A prosthetic arm swings about a vertical axis at the shoulder and is locked there by a steel pin. Design the turning hub, one a year. Heights count from its underside, which runs 0.5 mm above a fixed base 56 across. It turns on two angular-contact bearings, 20 × 32 × 7, whose stack is 18 high. The arm's yoke rests at height 10 on a bore of 37 that is 8.3 deep, and is held by M3 screws on a 21.5 mm radius, at angles still free. The pin, 3.94 across, rises 3 mm into the hub at a radius of 25. It must hold the arm at even steps from 15° inward to 150° outward, against 7 N m. A 4 mm stop pin, carried by the hub, runs in the base's groove at a radius of 23.5, whose ends stop the arm at 15° inward and 160° outward. Angles count anticlockwise from above, starting at the side away from the wearer, and the arm swings outward the same way. With the arm at 0°, straight ahead, the lock pin stands at 180° and the stop pin at 270°.

Step size comes first. Holes of 4.1 mm on a 25 mm radius, 15° apart, leave 2.4 mm between them; at 10° only 0.26 would remain. Twelve holes cover the range. At 7 N m the pin presses with 7 / 0.025 = 280 N, about 27 MPa over its straight length, which brass bears.

Brass also suits a steel pin that rubs along the underside until it finds a hole. I turn the hub and bore it from both ends: two 31.98 mm seats, 7 deep, with a 4 mm land of 29 bore between the outer rings. The flange is 56 across and 10 high. Above it a 36.96 mm spigot centres the yoke and leaves 2.5 mm of wall round the bearing.

The four M3 threads sit half a step off the lock positions, at 37.5° and so on, with about 1 mm of metal to the nearest lock hole. In line with a hole they would break into it. The stop pin is pressed into a through hole.

The part in CadQuery (millimetres):

```python
"""Lock hub."""

import math
import cadquery as cq

SWIVEL_RANGE = (-15, 160)
LEAD = 0.3
SLIP = 0.04
PRESS = 0.02
DRILL_POINT = 0.3
BEARINGS = {"684": (4, 9, 4), "MR106": (6, 10, 3), "7196": (6, 15, 5), "6700": (10, 15, 4), "6706": (30, 37, 4), "6804": (20, 32, 7), "71804": (20, 32, 7), "6808": (40, 52, 7), "71900": (10, 22, 6)}
SWIVEL_PIN = (4, 12)
SWIVEL_D = 56
HUB_FLANGE = 10
HUB_H = 18
HUB_SPIGOT = 37
YOKE_SCREW_R = 21.5
YOKE_SCREWS = (37.5, 142.5, 217.5, 322.5)
LOCK_R, LOCK_D, LOCK_STEP, STOP_R, STOP_AT = 25, 4, 15, 23.5, 270


def polar(r, angle):
    return r * math.cos(math.radians(angle)), r * math.sin(math.radians(angle))


seat, width, step = BEARINGS["71804"][1] - PRESS, BEARINGS["71804"][2], range(*SWIVEL_RANGE, LOCK_STEP)
seat_r, rim_r, spigot_r = seat / 2, SWIVEL_D / 2, (HUB_SPIGOT - SLIP) / 2

hub = (
    cq.Workplane("XZ")
    .polyline([
        (seat_r, LEAD), (seat_r + LEAD, 0),
        (rim_r - LEAD, 0), (rim_r, LEAD),
        (rim_r, HUB_FLANGE - LEAD), (rim_r - LEAD, HUB_FLANGE),
        (spigot_r, HUB_FLANGE),
        (spigot_r, HUB_H - 0.5), (spigot_r - 0.5, HUB_H),
        (seat_r + LEAD, HUB_H), (seat_r, HUB_H - LEAD),
        (seat_r, HUB_H - width), (29 / 2, HUB_H - width),
        (29 / 2, width), (seat_r, width),
    ])
    .close()
    .revolve(360, (0, 0), (0, 1))
)

yoke_screws = (
    cq.Workplane("XY")
    .pushPoints([polar(YOKE_SCREW_R, a) for a in YOKE_SCREWS])
    .circle(3 / 2)  # M3
    .extrude(HUB_FLANGE)
)

lock_d = LOCK_D + 0.1
lock_drill = (
    cq.Workplane("XZ")
    .polyline([(0, 0), (lock_d / 2, 0), (lock_d / 2, 4), (0, 4 + DRILL_POINT * lock_d)])
    .close()
    .revolve(360, (0, 0), (0, 1))
    .val()
)
lock_holes = (
    cq.Workplane("XY")
    .pushPoints([polar(LOCK_R, 180 - a) for a in step])
    .eachpoint(lambda place: lock_drill.moved(place))
)

stop_hole = (
    cq.Workplane("XY")
    .pushPoints([polar(STOP_R, STOP_AT)])
    .circle((SWIVEL_PIN[0] - PRESS) / 2)
    .extrude(HUB_FLANGE)
)

result = hub.cut(yoke_screws).cut(lock_holes).cut(stop_hole)
```
